At the lower end of a robot's vertical axis we need one piece that takes the belt's tension, stops the slide and keeps fingers out of the hood. Measure v sideways from the axis plate's middle and h forward from its face.

The plate is 107.1 wide and has 4.5 mm holes for M4 screws from behind at v -30 and 47, centred 4 above its lower edge. An M4 screw from below draws the idler down, at v 24, h 10, with 70 N. A buffer with an M4 stud points upward at v -42, h 22, where a lug on the slide lands.

The slide and its shroud pass in front: 60 wide, from h 16 to 51. From v 5 to 30 the slide's back is cut away to h 24 along its whole length, to clear the belt and its idler. The hood around them is 107.6 wide inside, and its front wall's inner face is at h 52.8. Expect 300 a year.

All three jobs lie in one plane across the hood's mouth, so a single 8 mm plate of 6061-T6, milled flat in outline, does them.

It is a U with a step in its middle. As far as v 9 the middle is 15 high and passes 1 mm under the slide. From there to the right horn it is 23 high, because the slide's back is cut away to h 24: a middle 15 high throughout would leave a gap of 9 mm there, which lets a finger in from below, beside the idler and its belt. The higher part leaves 1 mm under the slide and 4 beside the step in its back. It also holds the 4.5 mm hole for the tension screw, whose head bears on the lower face. On each side a horn rises to h 51 and fills the space between slide and hood. The horns start at v 34, so the slide has 4 mm of air on each side, too little for a finger. Their outer faces are 1.5 inside the plate's edge.

The left horn also gives the buffer a solid seat, with its M4 thread through the full 8 mm.

Two blind M4 threads in the foot take the screws from behind; 8 mm leaves 2 of metal on either side of them. The inner corners have a 3.5 radius for the cutter.

The model, in FreeCAD:

```python
"""Z end block. Takes the belt's tension screw and the lower buffer; its horns close the hood's mouth on both sides of the slide.
x points down the robot's axis from the middle of the thickness; y is v and z is h."""

import FreeCAD as App
import Part
from FreeCAD import Vector

RIGHT = Vector(1, 0, 0)
UP = Vector(0, 0, 1)
PITCH = {3: 0.5, 4: 0.7, 5: 0.8, 6: 1, 10: 1.5}
CLEARANCE = {3: 3.4, 4: 4.5, 5: 5.5, 6: 6.6, 10: 11}
COVER_T = 1.2
COVER_PLAY = 0.25  # a side, where a cover slides over another piece: room for its powder coat and the scatter of its bends
BELT_H = 10
BUFFER_H = 22
Z_BELT = 24
HOOD_HALF = 55
BACK_PLATE_HALF = HOOD_HALF - COVER_T - COVER_PLAY
Z_END_T = 8
Z_END_LOW = 15
Z_END_STEP = (9, 23)  # from this v to the right horn the middle rises to this h, close under the slide's cut-away back
Z_END_SCREWS = (-30, 47)
Z_GUARD_H = 51
SLIDE_HALF = 30
SPRING_V = -42


def drilled(place, way, d, depth):
    """A hole's cylinder, from its mouth into the material."""
    return Part.makeCylinder(d / 2, depth, place, way)


def tapped(place, way, size, depth, blind=False):
    """A thread at its major diameter; a blind one is drilled three pitches deeper."""
    holes = [drilled(place, way, size, depth)]
    if blind:
        holes.append(drilled(place, way, size - PITCH[size], depth + 3 * PITCH[size]))
    return holes


half, horn = BACK_PLATE_HALF - 1.5, SLIDE_HALF + 4
step, high = Z_END_STEP
points = [(half, 0), (half, Z_GUARD_H), (horn, Z_GUARD_H), (horn, high), (step, high), (step, Z_END_LOW),
          (-horn, Z_END_LOW), (-horn, Z_GUARD_H), (-half, Z_GUARD_H), (-half, 0)]
profile = Part.makePolygon([Vector(-Z_END_T / 2, v, h) for v, h in points + points[:1]])
end = Part.Face(profile).extrude(RIGHT * Z_END_T)

corners = [Vector(0, v, h) for v, h in ((horn, high), (step, Z_END_LOW), (-horn, Z_END_LOW))]
end = end.makeFillet(3.5, [e for e in end.Edges if any(e.CenterOfMass.distanceToPoint(c) < 0.01 for c in corners)])

holes = []
for v in Z_END_SCREWS:
    holes += tapped(Vector(0, v, 0), UP, 4, 8, blind=True)
holes += tapped(Vector(-Z_END_T / 2, SPRING_V, BUFFER_H), RIGHT, 4, Z_END_T)
holes.append(drilled(Vector(-Z_END_T / 2, Z_BELT, BELT_H), RIGHT, CLEARANCE[4], Z_END_T))
for hole in holes:
    end = end.cut(hole)

result = end
Part.show(result)
```
